Please design the pinion that drives a servo's output wheel. It turns on a fixed, hardened 1.5 mm pin, greased, at up to 219 rpm.

Measured down from its upper end: a brass wheel, 1.5 thick with a 6.6 mm bore, sits on it from 0 to 1.5 and must turn with it. The output wheel, also brass, lies from 1.8 to 5.8, with 42 teeth of module 0.4, unshifted, 11.6 mm away. The ratio is 42:16. Another gear on the same pin leaves 4.8 mm of length.

At a stall the output wheel's teeth take 52 N, and stalls will be common. We make 100,000 a year, on lathes and hobbing machines.

With 52 N on 16 small teeth this is a steel part. The length available gives 2.9 mm of overlap with the output wheel, so the root stress is 52 / (0.4 × 2.9 × 0.295) = 152 MPa. Toughened 42CrMo4 carries that with a wide margin and still cuts on a hobbing machine.

The teeth can't be hobbed close against a larger wheel, so the pinion is separate and its teeth run the full 4.7 mm. The top 1.5 mm is turned down to 6.66 mm, which leaves shortened teeth. Pressed into the 6.6 mm bore, they bite into the brass like a knurl and carry the torque without a key. The full-size teeth below form the shoulder that the wheel seats on.

The bore is reamed to 1.515 mm, a close running fit on the pin, since play here shows at the output.

The part in CadQuery (millimetres):

```python
"""Gear 3 pinion, built upside down: its upper end lies at z = 0, and z runs down from there."""

import math
import cadquery as cq

PRESSURE_ANGLE = 20
SLOW_BACKLASH = 0.01
PINION_3 = (0.4, 16, 0, SLOW_BACKLASH)  # module, teeth, shift, backlash
BREAK = 0.1
PRESS = 0.06
SLOW_BORE = 1.515
WHEEL_3_H, WHEEL_3_BORE, PINION_3_L = 1.5, 6.6, 4.7


def tip_r(gear):
    module, teeth, shift, _ = gear
    return module * (teeth / 2 + shift + 1)


def root_r(gear):
    module, teeth, shift, _ = gear
    return module * (teeth / 2 + shift - 1.25)


def tooth_gaps(gear, length):
    """The involute gaps of a spur gear that has a tooth on +x."""
    module, teeth, shift, backlash = gear
    angle, pitch_r = math.radians(PRESSURE_ANGLE), module * teeth / 2
    base_r, outer = pitch_r * math.cos(angle), tip_r(gear) + 0.05 * module
    gap = module * (math.pi / 2 - 2 * shift * math.tan(angle)) + backlash

    def flank(r, side):
        roll = math.acos(min(base_r / r, 1))
        half = gap / (2 * pitch_r) + (math.tan(roll) - roll) - (math.tan(angle) - angle)
        return r * math.cos(half), side * r * math.sin(half)

    middle = 0.6 * base_r + 0.4 * outer
    one = (
        cq.Workplane("XY")
        .moveTo(*flank(root_r(gear), -1))
        .lineTo(*flank(base_r, -1))
        .threePointArc(flank(middle, -1), flank(outer, -1))
        .lineTo(outer + module, 0)
        .lineTo(*flank(outer, 1))
        .threePointArc(flank(middle, 1), flank(base_r, 1))
        .lineTo(*flank(root_r(gear), 1))
        .close()
        .extrude(length)
        .val()
    )
    return (
        cq.Workplane("XY")
        .polarArray(0, 180 / teeth, 360, teeth)
        .eachpoint(lambda loc: one.moved(loc))
    )


def pinion_profile(gear, length, wheel_bore, wheel_thick):
    """A pinion's outside, from the end that is turned down through its teeth to bite into the wheel."""
    stub, tip = (wheel_bore + PRESS) / 2, tip_r(gear)
    return [(stub - BREAK, 0), (stub, BREAK), (stub, wheel_thick), (tip, wheel_thick), (tip, length)]


gear = PINION_3
length = PINION_3_L
bore = SLOW_BORE
wheel_bore = WHEEL_3_BORE
wheel_thick = WHEEL_3_H

pinion = (
    cq.Workplane("XZ")
    .polyline([
        (bore / 2 + BREAK, 0),
        *pinion_profile(gear, length, wheel_bore, wheel_thick),
        (bore / 2, length),
        (bore / 2, BREAK),
    ])
    .close()
    .revolve(360, (0, 0, 0), (0, 1, 0))
    .cut(tooth_gaps(gear, length))
)

result = pinion
```
